Two of these carry the outer ends of a conveyor's drive drums, 80 a year in all. Each sits outside a profile's upright web, 3 mm thick, and holds a sealed 6204 bearing (47 mm outside, 14 mm wide) that must locate the drum endways. The web runs backward from the drum's axis, where it ends in a half-round notch, 32 mm across, for the shaft; in front, a cast end cap with a like notch lies flush with it. The web has a level slot, 64 x 16 mm, centred 57 mm behind the axis. A plate inside the web offers M8 threads 55 and 80 mm behind. Belt tension pulls each holder backward with 480 N. On one side a gearmotor's flange seats 16 mm from the web, with M6 screws 33 mm before and behind the axis and a 38 mm register, and brings up to 70 N m of torque. On the other side a bearing cover takes the same screws. The drum must be adjustable 1 mm each way along the slot. Stay below the belt, whose top is 42 mm above the axis.

The bearing's seat and the part that guides the holder must agree closely, so both are milled in one set-up from 6061-T6 flat bar.

- **Seat:** 47 H7 and 14.2 mm deep, open toward the web. The bearing is caught between the web, which covers its rear half, and the shoulder with 0.1 mm each way, which fixes the drum endways. The 38 mm hole behind it centres the gearmotor's flange.
- **Tenon:** 62 x 15.92 mm, 2.5 mm high, in the 64 x 16 mm slot. It sets the height and leaves 1 mm each way. At 70 N m its flanks press with about 44 MPa on average, and twice that toward the ends: 70,000 / 31 mm of lever, on 23 x 2.25 mm inside the chamfer.
- **Screws:** two M8 through the tenon grip the web against the 480 N. The plate thickens from 16 to 24 mm there, so their heads sink in 10 mm and keep 14 mm of metal beneath.
- **Outline:** 60 mm high, so its top lies 12 mm below the belt's. The thick part starts 45 mm behind the axis, clear of the flange.

CAD program (build123d, mm):

```python
"""Bearing holder. It takes the drive flange or the bearing cover."""

from build123d import *

BEARING_D = 47
BEARING_W = 14
FIXED_PLAY = 0.1
LEAD_IN = 0.5
HOLDER_T, HOLDER_H, HOLDER_NOSE, HOLDER_TAIL, HOLDER_PAD_T, HOLDER_PAD_L = 16, 60, 42, 90, 24, 45
HOLDER_SCREW_YS = (55, 80)
HOLDER_BORE = 38
FLANGE_SCREW_Y = 33
HOLDER_NOSE_R, HOLDER_TAIL_R, HOLDER_HEAD_ROOM = 26, 2, 10
TENON_Y, TENON_L, TENON_W, TENON_H, TENON_PLAY = 57, 62, 16, 2.5, 0.08  # it guides the holder in a slot of the web
FIXED_SEAT_L = BEARING_W + 2 * FIXED_PLAY
CLEARANCE = {3: 3.4, 4: 4.5, 5: 5.5, 6: 6.6, 8: 9, 10: 11}
COUNTERBORE = {6: 11, 8: 15}
CUT = Mode.SUBTRACT
X, Y, Z = Vector(1, 0, 0), Vector(0, 1, 0), Vector(0, 0, 1)


def facing(point, way, across=None):
    """A plane at the point, with its z along the way."""
    return Plane(origin=point, z_dir=way, x_dir=across or (Y if abs(Vector(way).X) > 0.5 else X))


def outline(points, plane=Plane.XZ):
    """A closed outline; a third number rounds that corner."""
    if sum(a[0] * b[1] - a[1] * b[0] for a, b in zip(points, [*points[1:], points[0]])) < 0:
        points = points[::-1]
    with BuildSketch(plane) as sketch:
        Polygon(*[p[:2] for p in points], align=None)
        for u, v, radius in (p for p in points if len(p) == 3):
            fillet(sketch.vertices().sort_by_distance((u, v, 0))[0], radius)
    return sketch.sketch


def through_thread(d, wall=None):
    Hole(d / 2, wall)


def holder_body():
    """z = 0 lies on the profile, and the tail points along x; the tenon takes the gearmotor's torque, and the screws' grip the belt's pull."""
    side = HOLDER_H / 2
    with BuildPart() as part:
        extrude(outline([(-HOLDER_NOSE, -side, HOLDER_NOSE_R), (HOLDER_TAIL, -side, HOLDER_TAIL_R), (HOLDER_TAIL, side, HOLDER_TAIL_R),
                         (-HOLDER_NOSE, side, HOLDER_NOSE_R)], Plane.XY), HOLDER_PAD_T)
        with Locations((HOLDER_TAIL - HOLDER_PAD_L, 0, HOLDER_T)):
            Box(HOLDER_NOSE + HOLDER_TAIL, HOLDER_H, HOLDER_PAD_T, align=(Align.MAX, Align.CENTER, Align.MIN), mode=CUT)
        with Locations(facing((0, 0, 0), -Z)):
            CounterBoreHole(HOLDER_BORE / 2, BEARING_D / 2, FIXED_SEAT_L)  # housing seat 6204, H7
            CounterSinkHole(HOLDER_BORE / 2, BEARING_D / 2 + LEAD_IN, counter_sink_angle=90)
        with BuildSketch(), Locations((TENON_Y, 0)):
            SlotOverall(TENON_L, TENON_W - TENON_PLAY)
        extrude(amount=-TENON_H)
        chamfer(part.edges().group_by(Axis.Z)[0], LEAD_IN / 2)
        with Locations(*[(y, 0, HOLDER_PAD_T) for y in HOLDER_SCREW_YS]):
            CounterBoreHole(CLEARANCE[8] / 2, COUNTERBORE[8] / 2, HOLDER_HEAD_ROOM)
    return part.part


with BuildPart() as part:
    add(holder_body())
    with GridLocations(2 * FLANGE_SCREW_Y, 0, 2, 1):
        through_thread(6)

result = part.part
```
